Front and sides of a hospital robot's base need one cover that slides off forward once the rear cover is off, while everything else stays put. 150 a year, so no costly tooling. It is wiped with disinfectant and handled bare-handed.

From the floor under the base's middle, x forward:
- Outside faces: x 253, y ±210, front corners R32; top edge z 320. A rear cover begins at x -206.
- Frame flanges behind the front face take M4 screws at y ±110, z 108 and 301.
- Frame stays hold the sides' rear ends: their front faces are at x -185, and M4 screws pass them from behind at y ±190, z 198 and 282, into nuts on the cover.
- Tyres: 173 across, axle at x 122, z 86.5, outer face at y ±206; they rise 9 mm.
- Casters swivel at x -195, y ±150, and sweep 65.5 mm round that, up to z 75.
- A lidar at x 205 scans at z 228 and needs 190 degrees.
- A camera looks out at y 0, z 261, through 76 × 12 mm.
- Two range sensors, 24 mm across their front collars: y ±130, z 165.

At this volume a moulded cover can't pay for its tool, so the shell is one strip of 1.5 mm aluminium, about 1.1 kg. It is laser-cut flat, rolled at two corners and powder painted. All openings are cut in the flat, and their edges are brushed to a 0.3 mm break before rolling. Four small tabs with M4 nuts, which are parts of their own and not drawn here, are spot-welded inside the rear ends before painting. They hold the sides to the stays, as the front screws alone would leave them loose beside the tyres.

The strip ends at x -205, a 1 mm seam from the rear cover. Its lower edge is at z 66, but from x -128 rearward it climbs to z 100, because the casters swing out past the wall there. The wheel arches have R97. At full rise the tyre goes 3 mm above the arch's top, and passes behind the wall with 2.5 mm to spare.

The lidar's slot is 35 mm high and runs back to x 180 on both sides, which opens about 194 degrees. It nearly parts the strip in two, so a bridge is left in it for rolling and cut out afterwards. The sensors get 26 mm holes, so the shell slides off without touching them.

The part in build123d (millimetres):

```python
"""Base shell."""

from functools import cache
from build123d import *

WIDTH = 420
SKIN_T = 1.5
SHEET_T = 2
EDGE_BREAK = 0.3  # on both faces of the panels that a hand meets, brushed in the flat
BASE_REAR, BASE_FRONT, BASE_REAR_R, BASE_FRONT_R = -253, 253, 45, 32
SKIRT_Z, SKIRT_HIGH_Z, BASE_TOP = 66, 100, 320
SKIRT_RISE_X, SKIRT_RISE = -128, 23
REAR_SEAM_X = -205
ARCH_R, ARCH_Z = 97, 82
SLOT_X, SLOT_Z, SLOT_H = 180, 211, 35
SIDES = (-1, 1)  # right, left
AXLE_X = 122
FRONT_SCREW_Y = 110
LOW_SCREW_Z = 108
HIGH_SCREW_Z = 301
CAMERA_WINDOW = (76, 12)
CAMERA_EYE_H = 13
SONAR_Y = 130
SONAR_Z = 165
SONAR_D = 20
CLEAR = {3: 3.4, 4: 4.5, 5: 5.5, 6: 6.6, 8: 9}  # ISO 273, medium
CUT = Mode.SUBTRACT
STANDING = (Align.CENTER, Align.CENTER, Align.MIN)


def rounds(d, z0, z1, spots=((0, 0),), plane=Plane.XY, mode=Mode.ADD):
    """Bosses from z0 to z1 along the plane's normal."""
    with Locations(*[plane * Pos(x, y, z0) for x, y in spots]):
        Cylinder(d / 2, z1 - z0, align=STANDING, mode=mode)


def holes(d, spots=((0, 0),), z0=-1000, z1=1000, plane=Plane.XY):
    rounds(d, z0, z1, spots, plane, CUT)


def block(x0, x1, y0, y1, z0, z1, r=0, plane=Plane.XY, mode=Mode.ADD):
    with BuildSketch(plane.offset(z0)) as outline:
        with Locations(((x0 + x1) / 2, (y0 + y1) / 2)):
            RectangleRounded(x1 - x0, y1 - y0, r) if r else Rectangle(x1 - x0, y1 - y0)
    extrude(outline.sketch, z1 - z0, dir=plane.z_dir, mode=mode)


def plan(rear, front, width, rear_r, front_r, inset=0.0, z=0.0):
    """An outline with round corners, seen from above."""
    with BuildSketch(Plane.XY.offset(z)) as outline:
        with Locations(((rear + front) / 2, 0)):
            Rectangle(front - rear - 2 * inset, width - 2 * inset)
        fillet(outline.vertices().group_by(Axis.X)[0], rear_r - inset)
        fillet(outline.vertices().group_by(Axis.X)[-1], front_r - inset)
    return outline.sketch


def base_plan(inset=0.0, z=0.0):
    return plan(BASE_REAR, BASE_FRONT, WIDTH, BASE_REAR_R, BASE_FRONT_R, inset, z)


def break_edges(part, t, size):
    """Breaks the cut edges that a sheet has so far; with a size of 0 it stays as the laser leaves it."""
    if size:
        broad = [edge for face in part.faces() if 2 * face.area / sum(e.length for e in face.edges()) > 1.2 * t for edge in face.edges()]
        chamfer([edge for edge in broad if broad.count(edge) == 1], size)


ACROSS = Plane.YZ  # y, z; its normal is x
SIDE = Plane.XZ  # x, z; its normal points to the right side
CAMERA_Z = SLOT_Z + SLOT_H + SHEET_T


def base_wall():
    extrude(base_plan(0, SKIRT_Z), BASE_TOP - SKIRT_Z)
    extrude(base_plan(SKIN_T, SKIRT_Z), BASE_TOP - SKIRT_Z, mode=CUT)


@cache
def make_base_shell(edge_break=EDGE_BREAK):
    with BuildPart() as part:
        base_wall()
        with BuildSketch(SIDE):
            Polygon((SKIRT_RISE_X, 0), (SKIRT_RISE_X, SKIRT_Z), (SKIRT_RISE_X - SKIRT_RISE, SKIRT_HIGH_Z), (REAR_SEAM_X, SKIRT_HIGH_Z),
                    (REAR_SEAM_X, BASE_TOP + 1), (BASE_REAR - 1, BASE_TOP + 1), (BASE_REAR - 1, 0), align=None)
            with Locations((AXLE_X, ARCH_Z)):
                Circle(ARCH_R)
            with Locations((SLOT_X + 50, SLOT_Z + SLOT_H / 2)):
                RectangleRounded(100, SLOT_H, 2)
        extrude(amount=WIDTH, both=True, mode=CUT)
        (wide, high), eye = CAMERA_WINDOW, CAMERA_Z + CAMERA_EYE_H
        block(-wide / 2, wide / 2, eye - high / 2, eye + high / 2, 0, WIDTH, 5, ACROSS, CUT)  # depth camera
        holes(SONAR_D + 6, [(s * SONAR_Y, SONAR_Z) for s in SIDES], 0, WIDTH, ACROSS)
        break_edges(part, SKIN_T, edge_break)
        holes(CLEAR[4], [(s * FRONT_SCREW_Y, z) for s in SIDES for z in (LOW_SCREW_Z, HIGH_SCREW_Z)], 0, WIDTH, ACROSS)
    return part.part


result = make_base_shell()
```
